The front of a 1.5 kg robot vacuum rests on one swivelling caster, for which a roller is needed. It turns on a fixed steel pin of 3 mm, 9 mm above the floor, between fork cheeks that stand 10.6 mm apart at the pin and 10.4 mm at the top; the fork's crown is 18.7 mm above the floor. The load stays within 10 N, even when the robot bridges the foot of a ramp, at 0.2 m/s. The robot often turns on the spot, so the roller must swivel easily without marking wood or vinyl. Hair and grit will get into the fork. The yearly need is 50,000.

The pin's height gives a diameter of 18 mm, with 0.7 mm left under the crown. At 10 mm wide the roller has 0.3 mm on each side at the pin.

I make its face a barrel: 18 mm in the middle and 15.6 mm at the edges. It then touches a hard floor only near its middle, so it scrubs little when the fork swivels, and its side edges stay 1.2 mm clear of the floor.

PA6 is tough and wears well on a steel pin. The pressure in the bore is only 10 / (3 x 10) = 0.33 MPa, so the 3.12 mm hole runs straight on the pin without a bush.

A solid roller would sink in the mould, so a 2 mm web joins hub and rim. Both sides are alike, and the mould parts in the middle. Its seam therefore runs round the barrel just where it touches the floor, and a sharp one could mark vinyl: flash there may stand no more than 0.05 mm high, and rollers with more are tumbled smooth.

The part in FreeCAD (millimetres):

```python
"""Caster roller. Its z runs along the pin; the origin is the roller's centre, 9 above the floor in use."""

import FreeCAD as App
import Part
from FreeCAD import Vector

CASTER_D = 18
CASTER_W = 10
CASTER_PIN = 3

r, h, eye = CASTER_D / 2, CASTER_W / 2, CASTER_PIN / 2 + 0.06
tread = Part.Arc(Vector(r - 1.2, 0, -h), Vector(r, 0, 0), Vector(r - 1.2, 0, h)).toShape()
points = [(r - 1.2, h), (r - 2.8, h), (r - 3, 1), (3.5, 1), (3.3, h), (eye, h), (eye, -h), (3.3, -h), (3.5, -1), (r - 3, -1), (r - 2.8, -h), (r - 1.2, -h)]
outline = Part.makePolygon([Vector(x, 0, z) for x, z in points])
profile = Part.Face(Part.Wire([tread] + outline.Edges))
roller = profile.revolve(Vector(0, 0, 0), Vector(0, 0, 1), 360)

result = roller
Part.show(result)
```
